Design the lower cover of a drone's hub. Depths count down from the arm plane, angles anticlockwise from forward, seen from above.

- Rim: twelve-sided, 292 mm across the arm sides (30, 90 degrees and so on), 283 mm across the others, corners rounded 16 mm. It meets the upper cover with a 0.5 mm gap.
- Through the rim: six arms in 34 mm ring grooves; two leads in 6 mm grooves, 24.5 mm clockwise of the arms at 30 and 330 degrees.
- M3 inserts 7 mm down: one each at 0, 60, 180 and 240 degrees; pairs 24 mm apart at 120 and 300.
- Four leg sockets start 23 mm down, 56 mm fore and aft and 97 mm to each side. They lean out 18.5 degrees, are 26 mm thick for the first 16 mm, then 20, and 44 mm long in all. The cover goes on after them, straight up.
- Cable grommets: 32 mm groove in the centre; 9 mm at radius 88, at 0, 120 and 300 degrees.
- Screw heads reach 27 mm down; a battery plug starts at 47 mm.

Outdoor use; 40 a year.

The cover has to fit between the screw heads at 27 mm and the battery plug at 47 mm. I make it 38 mm deep, which leaves almost 9 mm inside for leads and 9 mm outside.

It is vacuum-formed from ASA, which stands sunlight, over a raised tool. The wall is 2.2 mm, the sides have 3 degrees of draft and the bottom edge is rounded 7 mm.

The leg openings are the awkward part. The sockets lean, yet the cover moves straight up past them. Between the floor of the cover and the socket's end, a socket sweeps from about 88 to 121 mm off the centre line. A 36 mm hole centred at 104.5 mm covers that with more than 1 mm to spare at each side. The price is an open crescent beside each fitted socket, which lets dust in from below.

The arm and lead openings are half holes at the seam, so the upper cover can lift away alone.

The part in CadQuery (millimetres):

```python
"""Belly."""

import cadquery as cq
from math import atan2, cos, degrees, hypot, radians, sin, tan

CLEAR = {3: 3.4, 4: 4.5, 5: 5.5}
SMALL_GROMMET, LARGE_GROMMET, FINE_GROMMET = (6, 9, 13), (18, 32, 36), (3, 6, 9)  # bore, panel hole, flange
ARM_GROMMET = (30, 34, 39)
ARM_ANGLES = [30 + 60 * k for k in range(6)]
FACE_ANGLES = [60 * k for k in range(6)]
SHELL_SCREW_Z = 7
SHELL_R, SHELL_FLAT, SHELL_CORNER, SHELL_T, SHELL_GAP, DRAFT = 146, 60, 16, 2.2, 0.5, 3
SHELL_FACE_R = SHELL_R * cos(radians(30)) + SHELL_FLAT / 2 * sin(radians(30))
BELLY_H, BELLY_EDGE, LEG_HOLE, LEG_HOLE_Y = 38, 7, 36, 104.5
GNSS_LEAD_Y = -24.5
PAYLOAD_LEAD_X = 88
WHIP_FACES = (5, 2)
MAST_ARMS = (0, 5)
HOLDER_SCREW_Y = 12
LEG_X = 56


def polar(r, angle):
    return r * cos(radians(angle)), r * sin(radians(angle))


def ring_of(r, angles):
    return [polar(r, a) for a in angles]


def radial(angle, r, z, tilt=0):
    """A place on a wall whose z points out of it; tilt raises that direction."""
    return (cq.Location((0, 0, 0), (0, 0, 1), angle)
            * cq.Location((r, 0, z))
            * cq.Location((0, 0, 0), (0, 1, 0), 90 - tilt))


def on_shell(angle, y=0):
    """The seat of a shell screw on the belly."""
    return radial(angle, SHELL_FACE_R - SHELL_SCREW_Z * tan(radians(DRAFT)), -SHELL_SCREW_Z, -DRAFT) * cq.Location((0, y, 0))


LEAD_HOLES = ring_of(PAYLOAD_LEAD_X, [FACE_ANGLES[k] for k in (0, *WHIP_FACES)])
SHELL_SCREW_SPOTS, HOLDER_SCREW_SPOTS = [0], [-HOLDER_SCREW_Y, HOLDER_SCREW_Y]


def shell_plan(inset):
    """The twelve-sided seam between canopy and belly."""
    arm_r, face_r = SHELL_R - inset, SHELL_FACE_R - inset
    half_face = (arm_r - face_r * cos(radians(30))) / sin(radians(30))
    half_angle = degrees(atan2(half_face, face_r))
    corners = ring_of(hypot(face_r, half_face), [a + s * half_angle for a in FACE_ANGLES for s in (-1, 1)])
    return cq.Sketch().polygon([*corners, corners[0]]).vertices().fillet(SHELL_CORNER - inset)


WALL_HOLES = [(on_shell(angle, y), CLEAR[3])
              for k, angle in enumerate(FACE_ANGLES)
              for y in (HOLDER_SCREW_SPOTS if k in WHIP_FACES else SHELL_SCREW_SPOTS)]
GNSS_HOLES = [radial(ARM_ANGLES[k], SHELL_R, 0) * cq.Location((0, GNSS_LEAD_Y, 0)) for k in MAST_ARMS]
SEAM_HOLES = [(radial(a, SHELL_R, 0), ARM_GROMMET[1]) for a in ARM_ANGLES] + [(place, FINE_GROMMET[1]) for place in GNSS_HOLES]  # half in each shell, so the canopy lifts off free
HOLE_REACH = 6


def belly_body(inset):
    return (
        cq.Workplane("XY")
        .placeSketch(shell_plan(inset))
        .extrude(BELLY_H - inset, taper=DRAFT)
        .faces(">Z").edges().fillet(BELLY_EDGE - inset)
        .mirror("XY")
    )


outside, inside = belly_body(0), belly_body(SHELL_T)
belly = outside.cut(inside).cut(cq.Workplane("XY").box(3 * SHELL_R, 3 * SHELL_R, SHELL_GAP))

floor = cq.Workplane("XY", origin=(0, 0, -BELLY_H))
belly = (
    belly
    .cut(floor.circle(LARGE_GROMMET[1] / 2).extrude(HOLE_REACH, both=True))
    .cut(floor.pushPoints(LEAD_HOLES).circle(SMALL_GROMMET[1] / 2).extrude(HOLE_REACH, both=True))
    .cut(floor.rarray(2 * LEG_X, 2 * LEG_HOLE_Y, 2, 2).circle(LEG_HOLE / 2).extrude(HOLE_REACH, both=True))
)
for place, d in WALL_HOLES + SEAM_HOLES:
    belly = belly.cut(cq.Workplane(cq.Plane(place)).circle(d / 2).extrude(HOLE_REACH, both=True))

result = belly
```
